Above the control board of a small quadcopter a 1.8 mm camera cable crosses, about 10 mm over the board's top face, and this cover keeps it and other loose wires off the components. Four M2 screws on a 25.5 mm square rise through rubber grommets, whose collars are 4.5 mm across and end 1.5 mm above the board; the screws end 11.4 mm above it and take lock nuts 2.2 mm high, and the next deck is at 13.4 mm. On each of the four sides three 1.3 mm motor wires are soldered to the board 14.1 mm from the middle of the screws' square and must come out upward or sideways. It carries only the nuts' light clamping; 300 a year.

The cover only has to bridge four screws, so it is a thin plate on four posts, sintered in one piece in PA12, which also insulates. At this volume a mould wouldn't pay.

The posts are 4.6 mm across, to match the grommets' collars, and 7 mm tall. Their tops are then 8.5 mm above the board; the lock nuts end at 10.7 mm, inside the screws' length and below the next deck.

The plate is 1.2 mm thick and flush with the tops of the posts. That leaves 7.3 mm of height over the board, and the camera cable passes just above.

Each side has a notch 19.9 mm wide between the posts, 4.5 mm deep on two sides and 2.8 mm on the others. All of them reach inside the row of solder joints, so the motor wires can rise past the plate. The 2.4 mm holes slip easily over the screws.

The model, in CadQuery:

```python
"""Board cover. Keeps the wires off the control board.

z = 0 is at the posts' feet, on the grommets' collars, 1.5 mm above the board's top face.
"""

import cadquery as cq

M2_CLEAR = 2.2
BAY_WIDE = 25.5
COVER_H = 7
COVER_T = 1.2
POST_D = 4.6
ON_FLOOR = (True, True, False)
QUARTERS = ((-1, -1), (1, -1), (1, 1), (-1, 1))
STACK_SCREWS = [(sx * BAY_WIDE / 2, sy * BAY_WIDE / 2) for sx, sy in QUARTERS]

plate = (
    cq.Workplane("XY", origin=(0, 0, COVER_H - COVER_T))
    .box(BAY_WIDE + POST_D, BAY_WIDE + POST_D, COVER_T, centered=ON_FLOOR)
    .edges("|Z")
    .fillet(POST_D / 2)
)

# notches for the wires
side_notches = (
    cq.Workplane("XY")
    .rarray(BAY_WIDE + POST_D, 1, 2, 1)
    .box(9, BAY_WIDE - POST_D - 1, 2 * COVER_H, centered=ON_FLOOR)
    .edges("|Z")
    .fillet(1)
)
end_notches = (
    cq.Workplane("XY")
    .rarray(1, BAY_WIDE + POST_D, 1, 2)
    .box(BAY_WIDE - POST_D - 1, 5.6, 2 * COVER_H, centered=ON_FLOOR)
    .edges("|Z")
    .fillet(1)
)

posts = cq.Workplane("XY").pushPoints(STACK_SCREWS).circle(POST_D / 2).extrude(COVER_H)

cover = (
    plate.cut(side_notches)
    .cut(end_notches)
    .union(posts)
    .faces(">Z")
    .workplane(origin=(0, 0, COVER_H))
    .pushPoints(STACK_SCREWS)
    .hole(M2_CLEAR + 0.2)
)

result = cover
```
